At the free end of a horizontal arm, this part joins the arm's two rods and holds an upright 8 mm rod from which a drill hangs. The arm's rods are 10 and 6 mm across, the thin one 25 mm below the thick one, and end in it; each should sit 10 mm deep and be locked from the front. The upright rod's axis lies 14 mm in front of the plane of those two, and 12 mm beyond the face where they enter. It slides for height and is locked by an M4 hand screw from the front that presses with about 375 N. The tool weighs 0.3 kg; its burr, up to 200 mm below, pushes 10 N upward and 2 N sideways. Saline and ethanol reach it, and 200 a year are needed.

The slide runs freely as long as the rods' spacing is true to 0.15 mm, which the small rod's oblong bush takes up, so both seats are reamed in one set-up in a solid 6061 block, 38 x 18 x 10 mm. An M4 set screw locks the large rod and an M3 the small one, both from the front.

A lug 14 mm high grows from the block's middle and reaches 25 mm forward, with the 8 mm bore through it. The bore's edge is 1 mm in front of the block's face, so the upright rod passes the block freely. The lug is low enough to leave both set screws open to a key.

In front of the rod 7 mm of metal remain for the hand screw's M4 thread. At a friction of 0.15 on two sides, 375 N holds 112 N along the rod, against 10 N from the burr. 2 N at 200 mm is only 0.4 N m on the 14 mm long bore. Outer corners of the block are rounded to 5 mm, and the part is anodised.

The part in FreeCAD (millimetres):

```python
"""Tool block.

The origin lies in the face where the arm's rods enter, 13.5 below the large rod's axis.
x points down, y to the front and z to the left, back along the arm.
LEFT and BACK are named for the drawing's axes: on the arm they look up and to the front.
"""

import FreeCAD as App
import Part
from FreeCAD import Vector

LEAD_IN = 0.4
MAIN_D, SECOND_D, MAIN_X, ROD_SPAN = 10, 6, -13.5, 25
SECOND_X = MAIN_X + ROD_SPAN
ROD_SEATS = [(MAIN_X, MAIN_D, 4), (SECOND_X, SECOND_D, 3)]  # place, rod, set screw
BLOCK_T = 10
BLOCK_FROM = MAIN_X - 7
BLOCK_TO = SECOND_X + 6
BLOCK_R = 5
FAR_BLOCK_W = 18
CLAMP_Y, CLAMP_Z, CLAMP_H, CLAMP_FRONT, CLAMP_FROM, CLAMP_TO = 14, -12, 14, 25, -4, -19
HOLDER_ROD_D = 8
LEFT = Vector(-1, 0, 0)
BACK = Vector(0, 1, 0)
UP = Vector(0, 0, 1)


def drilled(p, normal, d, depth):
    """A hole from p into the face that looks along normal."""
    return Part.makeCylinder(d / 2, depth, p, normal * -1)


def sunk(p, normal, d):
    """A 90 degree countersink, d across."""
    return Part.makeCone(d / 2, 0, d / 2, p, normal * -1)


def reamed(p, normal, d, depth):
    """A through hole with a lead-in at both ends."""
    return [
        drilled(p, normal, d, depth),
        sunk(p, normal, d + 2 * LEAD_IN),
        sunk(p - normal * depth, normal * -1, d + 2 * LEAD_IN),
    ]


def rod_seats(top, width):
    """Reamed seats for both rods, each with a set screw from the front."""
    tools = []
    for x, d, screw in ROD_SEATS:
        tools += reamed(Vector(x, 0, top), UP, d, BLOCK_T)
        tools.append(drilled(Vector(x, width / 2, top - BLOCK_T / 2), BACK, screw, width / 2))
    return tools


block = Part.makeBox(BLOCK_TO - BLOCK_FROM, FAR_BLOCK_W, BLOCK_T,
                     Vector(BLOCK_FROM, -FAR_BLOCK_W / 2, -BLOCK_T))
corners = [e for e in block.Edges if abs(e.CenterOfMass.z + BLOCK_T / 2) < 1e-6]
block = block.makeFillet(BLOCK_R, corners)
clamp = Part.makeBox(CLAMP_H, CLAMP_FRONT, CLAMP_FROM - CLAMP_TO,
                     Vector(-CLAMP_H / 2, 0, CLAMP_TO))
end = block.fuse(clamp).removeSplitter()

holes = rod_seats(0, FAR_BLOCK_W)
holes += reamed(Vector(-CLAMP_H / 2, CLAMP_Y, CLAMP_Z), LEFT, HOLDER_ROD_D, CLAMP_H)
holes.append(drilled(Vector(0, CLAMP_FRONT, CLAMP_Z), BACK, 4, CLAMP_FRONT - CLAMP_Y))
for hole in holes:
    end = end.cut(hole)

result = end.removeSplitter()
Part.show(result)
```
